- Hangs a stone gripper on its tilting shaft. One stands at each side of the wrist.
- Datum: the shaft's axis and the wrist's middle. The shaft is 50 mm in diameter.
- The gripper's yoke has a flat top, 200 mm wide across the shaft, 90 mm below the axis.
- The fixed robot column above ends 150 mm from the middle on each side. The ear must turn past it through 90°.
- On the left ear, a plate that retains the shaft is held by two M10 screws, 50 mm apart and 31.5 mm below the axis.
- Load: up to 12 kN from the shaft, in any direction square to it.
- Both bores must line up. Wet and gritty. 24 a year.

Standing 155 mm from the middle, the ear turns beside the column with 5 mm to spare, so its height is free. I make it of 20 mm S235: 12 kN on a 50 × 20 mm bore is only 12 MPa.

The outline is a trapezium, laser cut. The foot is 180 mm wide, for a long weld on the 200 mm yoke, because the load also pushes across the shaft. It narrows upwards to a top 52 mm above the axis with 40 mm radii, which leaves 27 mm of steel over the bore.

The 50 mm bore is finished in both ears together after welding, since heat would pull separate bores out of line.

The two M10 threads for the retaining plate are cut in every ear, though only the left one uses them. That keeps it to one part.

The model, in OpenSCAD:

```openscad
// Yoke ear. The origin is on the shaft's axis at the ear's inner face, 155 from the wrist's middle; Z points outward along the shaft, and Y up.

$fn = 96;

SIDES = [-1, 1];
UC210_BORE = 50;
KEEPER = [80, 25];
KEEPER_BOLTS = 50;
KEEPER_SLOT = [8.4, 6];
THICK = 20;
YOKE_DROP = 90;

FOOT = 90;         // half the width at the bottom
TOP = [42, 52];    // the upper corner before rounding
CORNER = 40;
eps = 1;

keeper_y = -(UC210_BORE / 2 - KEEPER_SLOT[1] + KEEPER[1] / 2);


module outline() {
    slope = atan2(TOP[1] + YOKE_DROP, FOOT - TOP[0]);
    hull() {
        polygon([[-FOOT, -YOKE_DROP], [FOOT, -YOKE_DROP], [0, 0]]);
        for (s = SIDES)
            translate([s * (TOP[0] - CORNER * tan(slope / 2)), TOP[1] - CORNER])
                circle(CORNER);
    }
}


// Holes right through, along Z.
module pierce(d) {
    translate([0, 0, -eps])
        cylinder(d = d, h = THICK + 2 * eps);
}


difference() {
    linear_extrude(THICK)
        outline();
    pierce(UC210_BORE);
    for (s = SIDES)
        translate([s * KEEPER_BOLTS / 2, keeper_y, 0])
            pierce(10);
}
```
